- Two identical fingers pick steel rings from a tray and hold them for a lathe's chuck.
- Datum: the jaw's lower face, 18 mm along its motion and 22 mm across. It has two M4 threads, 8 mm deep, at 5.5 mm either side of its middle, across the motion.
- Each jaw's middle moves from 12 to 30 mm from the gripper's centreline.
- Ring: 36 mm outside, 16 mm high, 80 g. It stands 8 mm out of its pocket, and the grip must centre it.
- With the jaws open, the next ring starts 62 mm from the centreline.
- Guides at the tray's edge stand 16 mm above its top; the jaws pass over them. At a corner pocket, a guide's face lies 42 mm from the ring's middle, and the jaws move at 42° to the square on that face.
- Grip force: 300 N. Coolant and chips.
- 200 a year.

A flat finger would let a ring roll sideways. A vee of 120°, 19 mm wide, touches a 36 mm ring 9 mm either side of its middle, just inside the groove's edges. Two of these centre it.

The finger is 40 mm long. With its tip at the tray's top, the jaw passes 24 mm above the guides.

The root matches the jaw, 18 x 22 mm. Toward the tip the finger thickens to 24 mm. Fully open, its back lies 45 mm from the centreline, clear of the next ring at 62 mm. It also clears the guide at a corner pocket: the back's corner reaches 45 x cos 42° + 11 x sin 42° = 40.8 mm toward a face at 42 mm, and stops 1.2 mm short of it. A finger 26 mm thick would reach 42.3 mm there, and strike the guide by 0.3 mm.

The screws go in from the tip through 7.5 mm counterbores, and their heads clamp a 10 mm floor. About 2 mm of metal stays between each counterbore and the vee. Just above the floor, 300 N x 26 mm gives about 12 MPa, which is little for 6061.

It is milled from bar in four set-ups; light fingers leave more of the payload for parts.

The model, in CadQuery:

```python
"""Gripper finger, drawn with its tip up; z = 0 is the jaw's lower face, and the jaw moves along x."""

from math import radians, tan
import cadquery as cq


class FINGER:
    w = 22
    length = 40
    root = 18
    floor = 10
    pad = (24, 18)
    screw_y = 5.5
    counterbore = 7.5


VEE_W, VEE_ANGLE = 19, 120  # groove in each finger, which centres the ring
CLEAR = {2.5: 2.9, 3: 3.4, 4: 4.5, 5: 5.5, 6: 6.6, 8: 9, 10: 11}


def finger_screw_points():
    return [(0, side * FINGER.screw_y) for side in (-1, 1)]


def finger_outline():
    """Seen from the side, gripping toward -x."""
    f = FINGER
    inner, back = -f.root / 2, f.pad[0] - f.root / 2
    return [
        (inner, 0),
        (-inner, 0),
        (-inner, f.length - f.pad[1] - 8),
        (back, f.length - f.pad[1]),
        (back, f.length),
        (inner, f.length),
    ]


def vee_depth():
    return VEE_W / 2 / tan(radians(VEE_ANGLE / 2))


f = FINGER
vee = (
    cq.Workplane("XY")
    .polyline([(-f.root / 2, -VEE_W / 2), (vee_depth() - f.root / 2, 0), (-f.root / 2, VEE_W / 2)])
    .close()
    .extrude(f.length)
)
finger = (
    cq.Workplane("XZ")
    .polyline(finger_outline())
    .close()
    .extrude(f.w / 2, both=True)
    .edges("|Y and (not <X) and (not <Z)")
    .fillet(5)
    .cut(vee)
    .faces(">Z")
    .workplane(origin=(0, 0, f.length))
    .pushPoints(finger_screw_points())
    .cboreHole(CLEAR[4], f.counterbore, f.length - f.floor)
)

result = finger
```
